Please design the shaft of a direct-drive propeller motor. Torque goes from the rotor cap straight into the propeller hub, so the shaft only centres them and carries 560 N of thrust, which may act either way up.

Heights run from the outer face of the lower bearing, toward the propeller:

- bearings with 17 mm bores at 0 to 10 and 30 to 40, with a 17.2 mm bore sleeve between them;
- the rotor cap, bore 18 mm, from 40 to 56, fitted to the shaft before the bearings;
- the propeller hub from 56 up, with a 22 mm bore that needs a pilot.

Below the lower bearing a 22 mm washer and an M6 screw must clamp the inner rings. The motor runs at 2,400 rpm, outdoors and wet. Yearly need: 400.

Thrust of 560 N is small for a 17 mm shaft, so rust and accurate seats decide. It is turned from stainless 303, ground on its seats and passivated.

The shaft goes through the cap from the propeller side. Its journal is 17.005 mm, a light press in the bearings, and passes the cap's 18 mm bore freely. Only the last 13 mm, at 18.04 mm, presses into the cap. A short cone joins the two.

A head 4 mm thick lies on the cap and keeps it from pulling off. At 21.96 mm across, it also centres the propeller hub.

The other end stops at height 0.5, short of the bearing's face, so the washer bears on the inner ring and not on the shaft. The M6 thread there is 18 mm deep.

The model, in CadQuery:

```python
"""Motor shaft. z points toward the propeller, and the lower bearing's outer face, height 0 in the brief, is at z = 46."""

import cadquery as cq

PITCH = {3: 0.5, 4: 0.7, 5: 0.8, 6: 1, 8: 1.25}
CORE = {3: 2.5, 4: 3.3, 5: 4.2, 6: 5, 8: 6.8}
LEAD_IN = 0.5
PILOT_PLAY = 0.04
CARRIER_TOP = 86
BEARING_BORE = 17
BEARING_ZS = (46, 76)
JOURNAL_PRESS = 0.005
SHAFT_END = BEARING_ZS[0] + 0.5  # short of the lower ring's face, so that the washer clamps the rings
CAP_TOP = 102
SHAFT_SEAT_D, SHAFT_PRESS, SHAFT_HEAD_D, SHAFT_HEAD_T, SHAFT_THREAD = 18, 0.04, 22, 4, 18


def lathe(points):
    """Revolves a section (radius, z) about z."""
    return cq.Workplane("XZ").polyline(points).close().revolve(360, (0, 0, 0), (0, 1, 0))


c, r, seat, head = LEAD_IN, (BEARING_BORE + JOURNAL_PRESS) / 2, (SHAFT_SEAT_D + SHAFT_PRESS) / 2, (SHAFT_HEAD_D - PILOT_PLAY) / 2
end, top = SHAFT_END, CAP_TOP + SHAFT_HEAD_T
shaft = lathe([(0, end), (r - c, end), (r, end + c), (r, CARRIER_TOP + 1), (seat, CARRIER_TOP + 3), (seat, CAP_TOP), (head, CAP_TOP),
               (head, top - c), (head - c, top), (0, top)])
shaft = (
    shaft.faces("<Z")
    .workplane(origin=(0, 0, end))
    .cboreHole(CORE[6], 6, SHAFT_THREAD, depth=SHAFT_THREAD + 3 * PITCH[6])
)

result = shaft
```
